We need the foot of a 1.75 kg control transformer that hangs on a vertical steel panel. Take the centre of its underside as datum, x across and y front to back.

The laminated steel core stands on it, centred. The core's bottom face is 83.4 mm in x by 33.5 mm in y, and its two side corners are bevelled 1.2 mm in over 4 mm of height.

Panels have M5 or No. 10 screws at x ±36.2, or M5 studs at x ±28.8. In both cases the rows are 56 to 67 mm apart in y. Panel room is 95 × 100 mm.

Tugs on the wires and the unit's weight give a tipping moment of 4 N·m about x. The core must be earthed to the panel through this part. Varnish drips from the coil at y ±27.2, up to 6 mm either side of centre, and must not collect. 50,000 a year.

A flat plate does this, stamped from 2 mm DC01, which welds readily to the core. It is 86 × 80 mm and narrows to 83.4 mm beside the core, so its edge meets the core's bevel and leaves a corner for the weld bead.

Eight slots, 5.3 × 12.2 mm, run front to back and cover both hole patterns. Neighbouring slots leave a 2.1 mm web. That is about the sheet's thickness, so I go no thicker.

Two 41 × 13 mm windows sit under the drips, so varnish falls straight through. They also save about 17 g. At a window's inner edge, clear of the slots, 45 mm of plate remains. With rows 67 mm apart, 4 N·m puts 60 N on a row, 11.5 mm from the window's inner edge: 60 × 11.5 / 30 = 23 MPa, which is little for this steel.

The plate is welded bare and varnished with the core. Toothed washers under the screws bite through to make the earth.

The part in OpenSCAD (millimetres):

```openscad
// Base.

$fn = 96;

BASE_W = 86;
BASE_D = 80;
BASE_T = 2;
BASE_R = 1;
WAIST_RUN = 5;
SLOT_W = 5.3;
SLOT_L = 12.2;
SLOT_XS = [28.8, 36.2];
SLOT_Y = 30.8;
VENT_W = 41;
VENT_FRONT = 35;
VENT_R = 2;
VENT_D = 13;
TONGUE = 28.6;
STACK = 33.5;
LEG = TONGUE / 2;
CORE_W = 6 * LEG;
RELIEF_W = 1.2;

function reversed(points) = [for (i = [len(points) - 1 : -1 : 0]) points[i]];

// A whole outline from its right half.
function mirrored(half) = concat(half, [for (p = reversed(half)) [-p.x, p.y]]);

module base_outline() {
    waist = CORE_W / 2 - RELIEF_W;
    flare = STACK / 2 + WAIST_RUN;
    rear = [[waist, STACK / 2], [BASE_W / 2, flare], [BASE_W / 2, BASE_D / 2]];
    polygon(mirrored(concat([for (p = reversed(rear)) [p.x, -p.y]], rear)));
}

// Rounds the outer corners, then the inner ones.
module rounded(r) {
    offset(r = -r) offset(delta = r)
        offset(r = r) offset(delta = -r)
            children();
}

module slot() {
    hull()
        for (side = [-1, 1])
            translate([0, side * (SLOT_L - SLOT_W) / 2])
                circle(d = SLOT_W);
}

module vent() {
    offset(r = VENT_R)
        square([VENT_W - 2 * VENT_R, VENT_D - 2 * VENT_R], center = true);
}

linear_extrude(height = BASE_T)
    difference() {
        rounded(BASE_R) base_outline();
        for (x = SLOT_XS, sx = [-1, 1], sy = [-1, 1])
            translate([sx * x, sy * SLOT_Y]) slot();
        for (sy = [-1, 1])
            translate([0, sy * (VENT_FRONT - VENT_D / 2)]) vent();
    }
```
